- Closes the rod end of a hydraulic cylinder, guides and seals the rod, and stops the piston.
- Datum: the piston's stop face, z = 0, with z outward.
- Barrel: 50 mm bore, 63.5 mm outside, open end at z = 38.
- Rod: 30 mm, chromed.
- Oil enters through an 8 mm hole in the barrel wall, centred at z = 4. It must reach the piston even when that is on its stop.
- The rod's eye comes as close as z = 58.
- Loads: 250 bar, and 49 kN from the piston.
- Grit and rain on the rod. Seals must be replaceable with hand tools.
- 300 pieces a year.

Seals have to come out by hand, so the gland screws in. M55 × 1.5 with 11 mm of full thread carries 49 kN at about 52 MPa in shear. A 62 mm flange seats on the barrel's end, and two 5 mm holes in its face take a pin spanner.

The first 8 mm is a nose only 44 mm across. It leaves a 3 mm ring of space right under the oil hole, so oil reaches the piston's edge from the start.

The rod never touches the iron. The bore is 30.3 mm, and two grooves hold guide rings. Outside them come a groove for a U-cup and one for a wiper, whose lip stands out through a 35.5 mm mouth to push grit away. An O-ring with a back-up ring seals the barrel from z = 11 to 16.4, ahead of the thread.

Ductile iron turns cleanly, and pilot, thread, bore and grooves are cut in one chucking, so they run true.

CAD program (CadQuery, mm):

```python
"""Gland. z = 0 is its nose, where the piston stops. It is tightened onto its flange with thread locker."""

import cadquery as cq

DRILL_POINT = 0.3  # length of a 118 degree point, in diameters
BARREL_D = 63.5
ROD_HOLE = 30.3
PILOT_D = 49.9
GLAND_THREAD = 55
GLAND_THREAD_L = 15
GLAND_RELIEF = 3
GLAND_L, GLAND_NOSE_D, GLAND_NOSE_L, GLAND_FLANGE_D, GLAND_FLANGE = 38, 44, 8, 62, 7
GLAND_RELIEF_D = 52.5
GLAND_O_GROOVE = (45.2, 11, 5.4)
ROD_GUIDE_GROOVES, ROD_SEAL_GROOVE = [(33.1, 3, 4), (33.1, 16, 4)], (38, 24, 6.3)  # ISO 10766 and 5597
WIPER_GROOVE = (38, 38, 5)
WIPER_MOUTH_D = 35.5
SPANNER_R, SPANNER_D, SPANNER_DEPTH = 25, 5, 4


def turned(*steps, origin=(0, 0, 0)):
    """A round piece about z, from the corners of its half section as (diameter, z)."""
    points = [(d / 2, z) for d, z in steps]
    return cq.Workplane("XZ", origin=origin).polyline(points).close().revolve(360, (0, 0), (0, 1))


def ring(inner, outer, start, width):
    return turned((inner, start), (outer, start), (outer, start + width), (inner, start + width))


def drilled(mouth, d, depth):
    """What a drill takes out from the mouth downwards."""
    return turned((0, 0), (d, 0), (d, -depth), (0, -depth - DRILL_POINT * d), origin=mouth)


thread, relief = GLAND_L - GLAND_THREAD_L, GLAND_L - GLAND_RELIEF
top = GLAND_L + GLAND_FLANGE
gland = turned(
    (ROD_HOLE + 1, 0), (GLAND_NOSE_D, 0), (GLAND_NOSE_D, GLAND_NOSE_L),
    (PILOT_D - 1, GLAND_NOSE_L), (PILOT_D, GLAND_NOSE_L + 1), (PILOT_D, thread),
    (GLAND_THREAD - 2, thread), (GLAND_THREAD, thread + 1), (GLAND_THREAD, relief),
    (GLAND_RELIEF_D, relief), (GLAND_RELIEF_D, GLAND_L),
    (GLAND_FLANGE_D, GLAND_L), (GLAND_FLANGE_D, top - 1), (GLAND_FLANGE_D - 2, top),
    (WIPER_MOUTH_D + 1, top), (WIPER_MOUTH_D, top - 0.5),
    (WIPER_MOUTH_D, WIPER_GROOVE[1]), (ROD_HOLE, WIPER_GROOVE[1]), (ROD_HOLE, 0.5),
)
gland = gland.cut(ring(GLAND_O_GROOVE[0], BARREL_D, *GLAND_O_GROOVE[1:]))
for groove in (*ROD_GUIDE_GROOVES, ROD_SEAL_GROOVE, WIPER_GROOVE):
    gland = gland.cut(ring(ROD_HOLE / 2, *groove))
for x in (-SPANNER_R, SPANNER_R):
    gland = gland.cut(drilled((x, 0, top), SPANNER_D, SPANNER_DEPTH))

result = gland
```
